This wall closes one end of a dry electronics room under a sheet hood. Each machine has one at either end, so four a year.

Datum: the floor plate's top, on the centre line. Inside, the hood is 260 mm wide and upright to 100 mm, then slopes in to 190 mm wide at 160 mm high. Over the rear wall two hoods of this section meet end to end, with a 4 mm gap above the wall's middle, which the tape must close. Foam tape, 20 mm wide and 5 mm thick, goes round the wall's edge and should end up 3.5 mm thick. An air duct, 80 × 20 mm with its centre at 17 mm, passes through. It wears the same tape, moves a little on rubber mounts, and is pushed in endwise. A snap-in rubber cable plate needs a 152 × 24 mm window in a 3 mm wall, centred at 116 mm. Two 3.5 mm tapping screws come up through the floor, 70 mm either side.

It bears only foam pressure and the cables' pull. Rain reaches its outer side.

The wall needs a broad rim for tape, a thin web for the cable plate and a sleeve for the duct, all in one piece. At four a year that suits printing in PA12, with no tool.

The rim follows the hood at a 3.5 mm gap, so the tape is squeezed evenly. It is 20 mm deep to carry the tape's full width and 3 mm thick. A 3 mm web stands in its middle, which is what the cable plate snaps into.

The duct's sleeve leaves 3.5 mm all round. Its mouths open to 5 mm over the first 4 mm at each face, so the uncompressed tape enters without being scraped off. Foam alone touches the duct, which can move on its mounts.

Two 10 mm bosses, 15 mm high, have 2.6 mm holes for the tapping screws. They are 12 mm deep and closed at the top, so no water follows the thread into the room.

CAD program (CadQuery, mm):

```python
"""Bulkhead. Shuts one end of the dry room under the hood; the air duct passes through its sleeve."""

import cadquery as cq

BOTH = (-1, 1)
ON = (True, True, False)
FOAM_T, FOAM_SQUEEZED = 5, 3.5
HOOD_FOOT = 146
HOOD = ((-158, 0), (-130, 0), (-130, 100), (-95, 160), (95, 160), (130, 100), (130, 0), (158, 0))
BULKHEAD_W = 20
BULKHEAD_WALL = 3
BULKHEAD_SCREWS = 70
ENTRY = (152, 24)
ENTRY_Z = 116
DUCT = (80, 20, 2)
RACK_LIFT = 12
MOUNT_H = 15

HOOD_H = max(z for _, z in HOOD)


def under_hood(gap):
    """The hood's inner section, less a gap at its sides and roof, through the bulkhead's width."""
    inner = HOOD[-2:0:-1]
    points = [(inner[0][0], -gap), *inner[1:-1], (inner[-1][0], -gap)]
    return (
        cq.Workplane("YZ")
        .polyline(points)
        .close()
        .offset2D(-gap, "intersection")
        .extrude(BULKHEAD_W / 2, both=True)
    )


def hood_wall():
    """A wall across the hoods, with a window for a cable entry; its foot is bedded in sealant, as are the hoods'."""
    room = (
        under_hood(FOAM_SQUEEZED + BULKHEAD_WALL)
        .cut(cq.Workplane().box(BULKHEAD_WALL, 2 * HOOD_FOOT, HOOD_H, centered=ON))
        .cut(cq.Workplane().box(BULKHEAD_W, 2 * HOOD_FOOT, BULKHEAD_WALL, centered=ON))
    )
    screws = cq.Workplane().pushPoints([(0, s * BULKHEAD_SCREWS) for s in BOTH])
    return (
        under_hood(FOAM_SQUEEZED)
        .cut(room)
        .union(screws.circle(10 / 2).extrude(15))
        .cut(screws.circle(2.6 / 2).extrude(12))
        .cut(cq.Workplane(origin=(0, 0, ENTRY_Z)).box(BULKHEAD_W, *ENTRY))
    )


DUCT_Z = RACK_LIFT + MOUNT_H - DUCT[1] / 2


def round_duct(gap):
    """The air duct's section, grown by a gap."""
    return (
        cq.Sketch()
        .rect(DUCT[0] + 2 * gap, DUCT[1] + 2 * gap)
        .vertices()
        .fillet(DUCT[2] + 1 + gap)
    )


sleeve = cq.Workplane().box(
    BULKHEAD_W,
    DUCT[0] + 2 * (FOAM_SQUEEZED + BULKHEAD_WALL),
    RACK_LIFT + MOUNT_H + FOAM_SQUEEZED + BULKHEAD_WALL,
    centered=ON,
)
passage = (
    cq.Workplane("YZ", origin=(0, 0, DUCT_Z))
    .placeSketch(round_duct(FOAM_SQUEEZED))
    .extrude(BULKHEAD_W / 2, both=True)
)
piece = hood_wall().union(sleeve).cut(passage)
for s in BOTH:
    mouth = (
        cq.Workplane("YZ", origin=(s * BULKHEAD_W / 2, 0, DUCT_Z))
        .placeSketch(
            round_duct(FOAM_T),
            round_duct(FOAM_SQUEEZED).moved(cq.Location(cq.Vector(0, 0, -s * 4))),
        )
        .loft()
    )
    piece = piece.cut(mouth)

result = piece
```
